When a shopping robot brakes, crates in its low tray slide forward. This part keeps them in, and shoppers should still see the goods through it.

Datum: x from the cart's rear, y from the centreline, z from the floor.
- Tray rim at z 498. Its outer face starts at z 458 with sides at y ±306 and a nose at x 1,150, bowed by 11° to each side and rounded in the middle to radius 725, with corners of radius 184. From there up it leans inward by 7°.
- A fixed shell ends at z 455 just outside the tray; it must not be touched, since the tray is weighed.
- Ahead of x 650 it must stand at least 45 above the rim. Behind that, the sides stay low for loading.
- Load: 55 kg braked at 1.5 m/s².
- Knocks from bottles, and wiping with cleaners.
- 10 a year.

Seeing the goods means a clear sheet, and bottle knocks rule out brittle ones, so I take 4 mm smoked PET. It is cut flat by laser and bent hot round the nose. Flat faces joined by plain round bends unroll into a flat blank, even with the 7° lean, so no mould with a double curve is needed.

It is bonded to the outside of the tray from z 460 up. That is 5 mm above the fixed shell, so the scale stays free, and leaves a band about 30 mm high for the bond at the nose, up to the tray's rounded rim.

Sides and nose both lie on the tray, with 0.18 mm for the adhesive. For this the guard's outer face runs 4.2 mm outside the tray's all round: carried down to z 458, its nose is at x 1,154.2, with radius 728 in the middle and 188 at the corners. With only 584 in the middle, 184 at the corners and the nose 1 mm further forward, it would stand off the tray by about 4 mm in the middle and 3 mm at the corners, and the bond would fail there.

The top is at z 552, or 54 mm above the rim. Braking pushes with 55 × 1.5 = 83 N. At the top edge, 61 mm above the bond and spread over 200 mm of width, this gives 83 × 61/(200 × 4²/6) = 9.5 MPa, well below what PET bears.

Behind x 632 the edge sweeps down below the rim, which leaves the sides open for loading.

The model, in CadQuery:

```python
"""Deck guard."""

import math
import cadquery as cq

BOND = 0.18  # adhesive line
BOW = 11  # every nose is bowed by this angle to each side
SHELL_R = 190
TRAY_KNEE = 458
TRAY_RIM = 498
TRAY_X1 = 1150
TRAY_Y = 306
GUARD_LEAN, GUARD_TOP, GLAZING = 7, 552, 4
GUARD_EDGE = [(1200, 460), (412, 460, 20), (398, TRAY_RIM - 1), (432, TRAY_RIM - 1), (446, 478, 20), (589, 478, 25), (632, GUARD_TOP, 45), (1200, GUARD_TOP)]


def tan(degrees):
    return math.tan(math.radians(degrees))


def outline(points):
    """A polygon; a point's third number rounds that corner."""
    corners = [p[:2] for p in points]
    sketch = cq.Sketch().polygon(corners + corners[:1])
    for p in points:
        if len(p) > 2 and p[2]:
            corner = cq.selectors.NearestToPointSelector((p[0], p[1], 0))
            sketch = sketch.reset().vertices(corner).fillet(p[2])
    return sketch.reset()


def both_sides(half):
    """An outline from its left half."""
    return half + [(p[0], -p[1], *p[2:]) for p in half[::-1] if p[1]]


def plan(tail, nose, half, tail_r, nose_r, bow=BOW):
    """The cart's plan shape: straight sides, round corners and a bowed nose."""
    bow_r = 0.88 * (half / math.cos(math.radians(bow)) - nose_r * tan(45 - bow / 2)) / tan(bow)
    tip = nose + bow_r * (1 / math.cos(math.radians(bow)) - 1)
    return both_sides([(tip, 0, bow_r), (tip - half * tan(bow), half, nose_r), (tail, half, tail_r)])


def lofted(levels):
    """A solid with straight flanks through (z, outline) levels."""
    sketches = [outline(points).moved(cq.Location(cq.Vector(0, 0, z))) for z, points in levels]
    return cq.Workplane("XY").placeSketch(*sketches).loft(ruled=True)


def guard_body(gap):
    """All that lies within a face which follows the tray's outer face at this distance, and runs on above its rim."""
    out, top = gap / math.cos(math.radians(GUARD_LEAN)), GUARD_TOP + 10
    level = lambda d: plan(340 - out + d, TRAY_X1 + out - d, TRAY_Y + out - d, 30, SHELL_R - 6 + out)
    return lofted([(TRAY_KNEE, level(0)), (top, level((top - TRAY_KNEE) * tan(GUARD_LEAN)))])


side = cq.Workplane("XZ").placeSketch(outline(GUARD_EDGE)).extrude(400, both=True)

result = guard_body(BOND + GLAZING).cut(guard_body(BOND)).intersect(side)
```
